A ball-serving robot hangs on the end of a table tennis table by a flat plastic tongue. This part lies between tongue and table top.

- It must keep the tongue from slipping on the painted top and from marking it.
- Tongue, measured from its hinge axis (y = 0): flat, half width 27 at y = 0, narrowing evenly to 17 at y = 72, outer corners rounded 16.
- Ribs on the same face of the tongue stop the table's edge at y = 17. Nothing may get in the way of that contact.
- Load: up to about 180 N onto the table, near the edge on thin tops and toward the tongue's end on thick ones.
- Dry indoor use; the robot is hung up and taken off often.
- 4,000 a year.

Grip and a soft face that leaves no stain are all that is asked, so this is a flat piece of non-staining rubber, 2 mm thick, cut from sheet on a steel-rule die and glued to the tongue. Common black sheet won't do: its oils and antioxidants can stain paint. The pad has no holes or steps, and the die is cheap enough for 4,000 a year.

The pad begins at y = 18, 1 mm beyond the stop, so the table's edge meets the ribs and not the rubber. It ends at y = 69, 3 mm short of the tongue's end, so its front edge is not the first thing to catch when the tongue is pushed onto a table. The sides follow the taper, from a half width of 24 to 14, and stay inside the tongue all along; the margin is smallest at the root, 0.5 mm. The front corners are rounded 13.

The area is about 1,890 mm², so 180 N gives a mean pressure of 0.095 MPa. Toward either end it is higher, but rubber takes that.

CAD program (FreeCAD, mm):

```python
"""Table pad."""

import FreeCAD as App
import Part
from FreeCAD import Vector

KNUCKLE_HALF = 28
TONGUE_L = 72
TONGUE_NOSE = 17
PAD_T = 2
TABLE_STOP = 17

# The tongue's outline, inset; y runs away from the hinge axis.
inset = 3
start = TABLE_STOP + 1
half_width = KNUCKLE_HALF - 1 - inset
nose = TONGUE_NOSE - inset
end = TONGUE_L - inset

pad_outline = Part.makePolygon([
    Vector(half_width, start, 0),
    Vector(nose, end, 0),
    Vector(-nose, end, 0),
    Vector(-half_width, start, 0),
    Vector(half_width, start, 0),
])
pad = Part.Face(pad_outline).extrude(Vector(0, 0, PAD_T))

# The upright edges at the nose
nose_edges = [
    e for e in pad.Edges
    if abs(e.CenterOfMass.z - PAD_T / 2) < 0.01 and abs(e.CenterOfMass.y - end) < 0.01
]
pad = pad.makeFillet(nose - 1, nose_edges)

result = pad
Part.show(result)
```
